- Two of these run along the bottom of a submarine's dry hull and carry ballast, batteries and tanks, about 27 kg on each.
- Positions are y, aft from the nose, on the rail's centreline unless given.
- Supports under it: frames at y 479, 773, 1,037 and 1,218, and a chock at y 905 with an 18.2 mm pin that fixes it lengthwise.
- The first three frames hold it down with 6 mm shoulders, 14 mm either side of the centreline. The plastic hull grows about 0.08 mm per metre and kelvin more than steel; allow 40 K.
- Ballast: pairs of M6 screws 50 apart, centred on y 528, 641, 724, 822, 988, 1,086, 1,169 and 1,330.
- Tank brackets: M5 at y 582, 882, 928 and 1,228. Battery tray: M3 at y 323 and 433.
- Shoulders are 12 mm long, with a 1.6 mm washer under each head.
- Dry, with some condensation. Four a year.

Weight this low in the boat is welcome, so plain steel costs nothing in performance. I take S235 plate, 50 x 10 mm and 1,090 long, which adds about 4 kg of useful ballast.

Strength doesn't set the thickness. Even 100 N spread over the 294 mm bay bends it with 100 x 294/8 = 3,700 N mm, or about 5 MPa beside a screw hole. The 10 mm gives the M6 screws a full thread without nuts, and leaves 0.4 mm under the shoulder screws' washers, so the rail can slide. Hot-rolled plate may be more than 0.4 mm too thick, though, and the washers would then clamp the rail. So the plate is measured first, and if it is over 10.1 mm, it is milled down to 10 mm round each slot, 18 mm wide, where the washers lie.

The farthest frame is 426 mm from the pin. Over 40 K the hull moves 0.08 x 0.426 x 40 = 1.4 mm against the rail there. The six slots are 7.5 wide and 10.5 long, and give the 6 mm shoulders 2.25 mm each way. The pin's hole is 18.5.

Outline and slots are laser cut, the threads drilled and tapped in a jig, and the rail zinc plated against condensation.

The part in CadQuery (millimetres):

```python
"""Rail."""

import cadquery as cq

SIDES = (1, -1)
FRAME_YS = (479, 773, 1037, 1218)
RAIL_W, RAIL_T, RAIL_ENDS = 50, 10, (310, 1400)
CHOCK_Y = 905
CHOCK_PIN_D = 18.2
RAIL_SCREW_YS = FRAME_YS[:3]
RAIL_SCREW_X = 14
RAIL_SLIDE = 1.5
RAIL_SHOULDER = (6, 12)
BLOCK_PITCH = 50
BLOCK_YS = (641, 724, 822, 988, 1086)
LOW_BLOCK_YS = (528, 1169)
STERN_BLOCK_Y = 1330
BATTERY_Y = 378
SHEET = 3
CRADLE_PITCH = 110
TANK_Y = 905
TANK_GAP = 80
STROKE = 190
WET_T = 14
WET_SPIGOT = 12
DRIVE_T = 16
DRIVE_SPIGOT = 10
PISTON_T = 24
DRIVE_Z = WET_T + WET_SPIGOT + STROKE + PISTON_T + DRIVE_SPIGOT
DRIVE_FACE = DRIVE_Z + DRIVE_T
SADDLE_HOLE = 14

SADDLE_FOOT = SHEET + SADDLE_HOLE
SADDLE_SPOTS = [(0, TANK_Y + s * (TANK_GAP / 2 + d)) for s in SIDES for d in (-SADDLE_FOOT, DRIVE_FACE + SADDLE_FOOT)]
BLOCK_SPOTS = [(0, y + s * BLOCK_PITCH / 2) for y in (*BLOCK_YS, *LOW_BLOCK_YS, STERN_BLOCK_Y) for s in SIDES]
CRADLE_SPOTS = [(0, BATTERY_Y + s * CRADLE_PITCH / 2) for s in SIDES]
SCREW_SPOTS = [(s * RAIL_SCREW_X, y) for y in RAIL_SCREW_YS for s in SIDES]
SLOT_W = RAIL_SHOULDER[0] + 1.5

result = (
    cq.Workplane("XY")
    .moveTo(0, sum(RAIL_ENDS) / 2)
    .rect(RAIL_W, RAIL_ENDS[1] - RAIL_ENDS[0])
    .extrude(-RAIL_T)
    .pushPoints(SCREW_SPOTS)
    .slot2D(2 * RAIL_SLIDE + SLOT_W, SLOT_W, 90)
    .cutBlind(-RAIL_T)
    .pushPoints([(0, CHOCK_Y)])
    .hole(CHOCK_PIN_D + 0.3)
    .pushPoints(BLOCK_SPOTS)
    .hole(6)
    .pushPoints(SADDLE_SPOTS)
    .hole(5)
    .pushPoints(CRADLE_SPOTS)
    .hole(3)
)
```
